This part joins the output of an exoskeleton's right hip drive to the tube round the wearer's pelvis. Origin on the hip axis: x forward, y up, z outward, in mm.

- Output hub: 90 diameter, face at z = 1, twelve M5 threads on a 76 circle, first at 15°.
- On the hub's axis a 4 mm rod stands 1 mm proud of that face, to z = 0.
- Bearing inner ring: 90 bore, end face at z = 13, to be clamped against the hub.
- A lip seal runs on a 96 diameter, z = 9 to 12.
- The drive's 120 housing turns from z = 8.5 outward.
- The thigh's shell turns with it: outside the 120 it sweeps from about −150° to 100°, from z = 12 outward.
- Stop pin: 8 diameter on radius 58.5, inner end at z = 1. It must travel from −104° to 26° from the x axis, and no further.
- Pelvic tube: runs rearward from x = −72, bore y = 23 to 67 and z = −3 to 16. It may be drilled.
- The wearer's hip pad lies inward of z = −3.
- Torque 372 N m, tilting moment 215 N m.
- Outdoors; 3 a year.

Torque has to pass from a round hub into a rectangular tube without play. I mill the plate from 7075-T6 in two set-ups and anodise it.

The disc is 122 mm across and 11 mm thick, which leaves 0.5 mm to the housing. Outside the housing the arm thickens to 18.7 mm on a 30° slope with a round root. It ends in a tang, 43.6 × 18.7 mm, shimmed in the tube. Two 6 mm pins 40 mm apart take 372 / 0.040 = 9.3 kN each, and two M8 screws clamp the tang. The torque bends the tang to about 85 MPa at the first pin, where a relief narrows it to 38 mm.

A 96 mm spigot centres the hub and carries the seal. It stops 0.25 mm short of the bearing, for a shim picked to nip the inner ring.

The stop notch takes 372 / 0.0585 = 6.4 kN, so 10 mm of rim stays solid behind each end. A 1.5 mm skin closes it toward the wearer.

The part in FreeCAD (millimetres):

```python
"""Hip plate right."""

import math

import FreeCAD as App
import Part
from FreeCAD import Vector

CLEAR = {2.5: 2.7, 3: 3.4, 4: 4.5, 5: 5.5, 6: 6.6, 8: 9}
SINK = {3: 6.72, 4: 8.96, 5: 11.2, 6: 13.44}  # ISO 10642 heads
UP, DOWN = Vector(0, 0, 1), Vector(0, 0, -1)
ORIGIN = Vector(0, 0, 0)
LEAD = 0.5


def polar(r, angle):
    return r * math.cos(math.radians(angle)), r * math.sin(math.radians(angle))


def bolt_circle(d, count, z, first=0):
    return [(*polar(d / 2, first + 360 * k / count), z) for k in range(count)]


RANGE = {"hip": (-20, 110), "knee": (0, 115), "ankle": (-20, 29)}
DISC_R, DISC_Z0, DISC_Z1, DISC_SKIN, DISC_POCKET = 61, -3, 8, 1.5, 60  # the plate's disc
DISC_GROOVE_R, DISC_GROOVE_W = 54, 10
STOP_BACKING, GROOVE_ENDS = 20, {"hip": (70, -155), "knee": (-2, -234)}  # angles: each groove's round end is centred so far behind the pin's last position, and the groove runs from there toward the arm
DISC_BLEND, RAMP_R, RAMP_ANGLE, RAMP_ROOT = 20, 64, 30, 10  # the arm flares into its disc, and thickens beyond the housing on a slope with a round root
NOTCH_R = DISC_GROOVE_R - DISC_GROOVE_W / 2
ROLLER_ID = 90
ROLLER_Z0 = 13
ROLLER_SHIM_T = 0.25
SPIGOT_TOP = ROLLER_Z0 - ROLLER_SHIM_T
SEAL_ID = 96
HUB_Z0 = 1
HUB_PCD = 76
HUB_SCREWS = 12
STOP_R = 58.5
STOP_D = 8
LINK_WALL = 3
LINK_LEAN = 6
TANG_H = 18.7
TANG_PIN_D = 6
TANG_PIN_PITCH = 40
TANG_BOLT_PITCH = 20


def tang_pins(middle):
    return middle - TANG_PIN_PITCH / 2, middle + TANG_PIN_PITCH / 2


def tang_bolts(middle):
    return middle - TANG_BOLT_PITCH / 2, middle + TANG_BOLT_PITCH / 2


# Holes: spots, way, diameter, depth, countersink diameter
DISC_HOLES = [(bolt_circle(HUB_PCD, HUB_SCREWS, DISC_Z0, 15), UP, CLEAR[5], HUB_Z0 - DISC_Z0, SINK[5])]
ARM_FLOOR = -1
HOOP_H = 50
HOOP_Z = 45
HOOP_START = 72
HOOP_TANG, HOOP_TANG_MID = 54, 28
HIP_GUSSET, HIP_RELIEF = [(1 - HOOP_START, 32.5, 9), (1 - HOOP_START, 4, 30), (-52, -24, 0)], 24  # its corner is relieved into the tang, round the pelvic tube's end
HIP_POCKET_D, HIP_POCKET_AT, HIP_BORE_D, HIP_BORE_PITCH = 26, (-50, 48), 12, 23  # for lightness
HIP_HOLES = [*DISC_HOLES,
             ([(-HOOP_START - s, HOOP_Z, DISC_Z0 + TANG_H) for s in tang_bolts(HOOP_TANG_MID)], DOWN, 8, TANG_H, 0),
             ([(-HOOP_START - s, HOOP_Z, DISC_Z0 + TANG_H) for s in tang_pins(HOOP_TANG_MID)], DOWN, TANG_PIN_D, TANG_H, 0),
             ([(-HOOP_START - HOOP_TANG_MID, HOOP_Z + k * HIP_BORE_PITCH / 2, DISC_Z0 + TANG_H) for k in (1, -1)], DOWN, HIP_BORE_D, TANG_H, 0)]


def corners(points):
    """A closed outline through (x, y, radius) as (start, middle, end) of each corner's arc; a sharp corner has one point."""
    out = []
    for a, b, c in zip(points[-1:] + points[:-1], points, points[1:] + points[:1]):
        tip, r = Vector(b[0], b[1], 0), b[2]
        if not r:
            out.append((tip,))
            continue
        u = (Vector(a[0], a[1], 0) - tip).normalize()
        v = (Vector(c[0], c[1], 0) - tip).normalize()
        half = u.getAngle(v) / 2
        out.append((tip + u * (r / math.tan(half)), tip + (u + v).normalize() * (r / math.sin(half) - r), tip + v * (r / math.tan(half))))
    return out


def outline(points):
    """The face inside (x, y, radius) corners."""
    arcs = corners(points)
    edges = []
    for a, b in zip(arcs, arcs[1:] + arcs[:1]):
        if len(a) == 3:
            edges.append(Part.Arc(*a).toShape())
        if (a[-1] - b[0]).Length > 1e-6:
            edges.append(Part.LineSegment(a[-1], b[0]).toShape())
    return Part.Face(Part.Wire(edges))


def slab(shape, z0, z1):
    """Extrudes an outline or a face from z0 to z1."""
    face = outline(shape) if isinstance(shape, list) else shape
    return face.translated(Vector(0, 0, z0)).extrude(Vector(0, 0, z1 - z0))


def drum(d, z0, z1, at=(0, 0)):
    return Part.makeCylinder(d / 2, z1 - z0, Vector(at[0], at[1], z0))


def spin(outside, inside):
    """Revolves a half section about Z."""
    points = [Vector(r, 0, z) for r, z in outside + inside[::-1]]
    return Part.Face(Part.makePolygon(points + points[:1])).revolve(ORIGIN, UP, 360)


def seat(d, mouth, floor):
    """A round seat with its lead-in."""
    return spin([(d / 2 + LEAD, mouth), (d / 2, mouth + math.copysign(LEAD, floor - mouth)), (d / 2, floor)], [(0, mouth), (0, floor)])


def drill(shape, sets):
    cutters = []
    for spots, way, d, depth, sink in sets:
        for spot in spots:
            cutter = Part.makeCylinder(d / 2, depth, Vector(*spot), way)
            if sink:
                cutter = cutter.fuse(Part.makeCone(sink / 2, d / 2, (sink - d) / 2, Vector(*spot), way))
            cutters.append(cutter)
    return shape.cut(cutters)


def meeting(shape, r):
    """The upright edges in which an arm meets a disc of radius r."""
    found = []
    for e in shape.Edges:
        c = e.CenterOfMass
        if abs(math.hypot(c.x, c.y) - r) < 1e-3 and abs(c.y) > 1e-3 and e.BoundBox.ZLength > 1:
            found.append(e)
    return found


def arc_slot(r, first, last, width):
    def at(radius, angle):
        return Vector(*polar(radius, angle), 0)

    middle, inner, outer = (first + last) / 2, r - width / 2, r + width / 2
    first_tip = at(r, first) + at(width / 2, first - 90)
    last_tip = at(r, last) + at(width / 2, last + 90)
    arcs = [Part.Arc(at(outer, first), at(outer, middle), at(outer, last)),
            Part.Arc(at(outer, last), last_tip, at(inner, last)),
            Part.Arc(at(inner, last), at(inner, middle), at(inner, first)),
            Part.Arc(at(inner, first), first_tip, at(outer, first))]
    return Part.Face(Part.Wire([a.toShape() for a in arcs]))


def output_disc(arm, low, high, ends):
    """The plate's disc and arm, with the notch in which the stop pin runs from one angle to the other."""
    top = DISC_Z0 + TANG_H
    disc = drum(2 * DISC_R, DISC_Z0, top).rotated(ORIGIN, UP, 150)  # the cylinder's seam lies within the arm
    plate = disc.fuse(slab(arm, DISC_Z0, top)).removeSplitter()
    plate = plate.makeFillet(DISC_BLEND, meeting(plate, DISC_R))

    run, rise = polar(TANG_H, RAMP_ANGLE)
    ramp = outline([(0, DISC_Z1, 0), (RAMP_R, DISC_Z1, RAMP_ROOT), (RAMP_R + run, DISC_Z1 + rise, 0), (0, DISC_Z1 + rise, 0)])
    plate = plate.cut(ramp.rotated(ORIGIN, Vector(1, 0, 0), 90).revolve(ORIGIN, UP, 360))

    spare = math.degrees(math.asin(STOP_D / 2 / STOP_R))
    sector = [(0, 0, 0), *[(*polar(2 * DISC_R, low - spare + (high - low + 2 * spare) * k / 3), 0) for k in range(4)]]
    floor = DISC_Z0 + DISC_SKIN  # closed toward the wearer
    notch = slab(sector, floor, DISC_Z1).cut(drum(2 * NOTCH_R, floor, DISC_Z1).rotated(ORIGIN, UP, 150))
    notch = notch.makeFillet(3.2, meeting(notch, NOTCH_R))
    plate = plate.cut(notch)
    for groove in ((high + STOP_BACKING, ends[0]), (ends[1], low - STOP_BACKING)):  # they lighten the rim on both sides of the notch
        plate = plate.cut(slab(arc_slot(DISC_GROOVE_R, *groove, DISC_GROOVE_W), floor, DISC_Z1))

    spigot = spin([(SEAL_ID / 2, DISC_Z1), (SEAL_ID / 2, SPIGOT_TOP - LEAD), (SEAL_ID / 2 - LEAD, SPIGOT_TOP)], [(0, DISC_Z1), (0, SPIGOT_TOP)])
    plate = plate.fuse(spigot).removeSplitter()
    plate = plate.cut(seat(ROLLER_ID, SPIGOT_TOP, HUB_Z0))
    return plate.cut(drum(DISC_POCKET, floor, HUB_Z0))


def make_hip_plate_right():
    half, end = HOOP_H / 2 - LINK_WALL - 0.2, -HOOP_START - HOOP_TANG
    arm = [(0, 0, 0), (0, 54, 0), (-45, HOOP_Z + half, 40), (end, HOOP_Z + half, 3), (end, HOOP_Z - half, 3), (-HOOP_START - HIP_RELIEF, HOOP_Z - half, 20), *HIP_GUSSET]
    plate = output_disc(arm, *(LINK_LEAN - 90 + a for a in RANGE["hip"]), GROOVE_ENDS["hip"])
    plate = plate.cut(drum(HIP_POCKET_D, ARM_FLOOR, DISC_Z0 + TANG_H, HIP_POCKET_AT))
    return drill(plate, HIP_HOLES).removeSplitter()


result = make_hip_plate_right()
Part.show(result)
```
